Copper wire must not touch the iron at the ends of our 48 V motor's stator. Design the piece that covers each end; both ends should take the same one, so 10,000 a year.

The stack is 100 mm across with a 60 mm bore and 18 teeth, each 7.5 wide between radii 34.5 and 46.5, with 4.2 mm slot mouths. Paper liners, 0.25 mm thick, cover the slots' walls and stand 2 mm proud of the iron at both ends, so your part must let them through. On one end a 64 mm hub flange sits inside your part. Two 2 mm holes run through the stack at radius 34, at ±110° from a slot's centre line. Six 2 mm bumps stand 0.25 proud on one end, at the same radius, at 30°, 90° and so on.

Each tooth gets eleven turns of three 0.85 mm wires, pulled tight and about 3 mm high over the end. The leads leave toward the axle, beside the tooth's middle. A circuit board lies 6 mm from the iron and may be touched. The winding runs hot and is varnished.

Tight wire on a hot tooth calls for a stiff, flame-retardant plastic, so I mould it in glass-filled PA6.

A 2 mm plate follows the teeth, 99 mm outside and 64.4 inside, clear of the hub's flange. Each arm's edges are rounded at 0.8 mm where the wire bends over them.

Two tabs per tooth, 4 mm high, keep the 3 mm end turns in place and just reach the board. The outer tab is 9.5 mm wide, 1 mm past the tooth on each side. The inner one is only 3 mm wide, so that the leads pass beside it. Both are drafted.

Two tapered pegs, 1.9 mm at the root and 2.5 long, enter the stack's holes. They lie symmetrically, so the part also fits turned over on the other end. Six recesses 0.5 mm deep clear the bumps.

The model, in CadQuery:

```python
"""End insulator."""

import math
import cadquery as cq

STATOR_D = 100
SLOTS = 18
TOOTH_W, TOOTH_ROOT, TOOTH_TIP, SLOT_MOUTH = 7.5, 34.5, 46.5, 4.2
INTERLOCKS, INTERLOCK_R, INTERLOCK_D, INTERLOCK_H, INTERLOCK_TURN = 6, 34, 2, 0.25, 30  # half-shears that lock the sheets into a stack in the die
PEG_D = 1.9
PEG_L = 2.5
PEG_ANGLES = (-110, 110)
INSULATOR_T = 2
INSULATOR_D = 99
INSULATOR_BORE = 64.4
INSULATOR_ROUND = 0.8
GUARD_H, GUARD_T = 4, 1.3


def polar(r, angle):
    return (r * math.cos(math.radians(angle)), r * math.sin(math.radians(angle)))


def both_sides(half):
    """An outline that is symmetric about the middle plane, from its upper half."""
    return [*half, *[(r, -z) for r, z in reversed(half) if z]]


def around(body, r, count, start):
    """Copies of a body, evenly spaced and turned about the Z axis."""
    shape = body.val()
    return cq.Workplane("XY").polarArray(r, start, 360, count).eachpoint(lambda loc: shape.moved(loc))


def slot_points(reach):
    """A winding slot that lies on +x, from its mouth at radius reach, round both teeth's flanks."""
    half = math.radians(180 / SLOTS)
    sin, cos = math.sin(half), math.cos(half)
    on_tooth = lambda x: (x * cos + TOOTH_W / 2 * sin, x * sin - TOOTH_W / 2 * cos)
    under_tip = (TOOTH_TIP - SLOT_MOUTH / 2 * sin) / cos
    side = [(reach, SLOT_MOUTH / 2), (under_tip, SLOT_MOUTH / 2), on_tooth(TOOTH_TIP), on_tooth(TOOTH_ROOT)]
    return both_sides([*side, (TOOTH_ROOT / cos, 0)])


def toothed_plate(outside, bore, thickness):
    slot = cq.Workplane("XY").polyline(slot_points(STATOR_D / 2 + 1)).close().extrude(thickness)
    plate = cq.Workplane("XY").circle(outside / 2).circle(bore / 2).extrude(thickness)
    return plate.cut(around(slot, 0, SLOTS, 0))


PEGS = [polar(INTERLOCK_R, angle) for angle in PEG_ANGLES]


def guard(width):
    """A drafted tab that keeps an end turn on its tooth."""
    draft = 0.2
    return (
        cq.Workplane("XY", origin=(0, 0, INSULATOR_T))
        .rect(GUARD_T, width)
        .workplane(offset=GUARD_H)
        .rect(GUARD_T - draft, width - draft)
        .loft(ruled=True)
    )


def tooth_corners():
    """What is rounded off the two edges of an insulator's arm, where the wire bends over them."""
    length = TOOTH_TIP - TOOTH_ROOT
    rounded = (
        cq.Workplane("YZ", origin=(TOOTH_ROOT, 0, 0))
        .rect(TOOTH_W, 2 * INSULATOR_T)
        .extrude(length)
        .edges("|X")
        .fillet(INSULATOR_ROUND)
    )
    return (
        cq.Workplane("YZ", origin=(TOOTH_ROOT, 0, INSULATOR_T / 2))
        .rect(TOOTH_W, INSULATOR_T)
        .extrude(length)
        .cut(rounded)
    )


guards = [(TOOTH_TIP + 0.2 + GUARD_T / 2, guard(TOOTH_W + 2)), (TOOTH_ROOT - 0.2 - GUARD_T / 2, guard(3))]

insulator = toothed_plate(INSULATOR_D, INSULATOR_BORE, INSULATOR_T)
insulator = insulator.cut(around(tooth_corners(), 0, SLOTS, 180 / SLOTS))
for r, tab in guards:
    insulator = insulator.union(around(tab, r, SLOTS, 180 / SLOTS))

# room for the last sheet's half-shears
insulator = insulator.cut(
    cq.Workplane("XY")
    .polarArray(INTERLOCK_R, INTERLOCK_TURN, 360, INTERLOCKS)
    .circle(INTERLOCK_D / 2 + 0.2)
    .extrude(2 * INTERLOCK_H)
)

for x, y in PEGS:
    peg = cq.Solid.makeCone(PEG_D / 2 - 0.15, PEG_D / 2, PEG_L, cq.Vector(x, y, -PEG_L), cq.Vector(0, 0, 1))
    insulator = insulator.union(cq.Workplane(obj=peg))

result = insulator
```
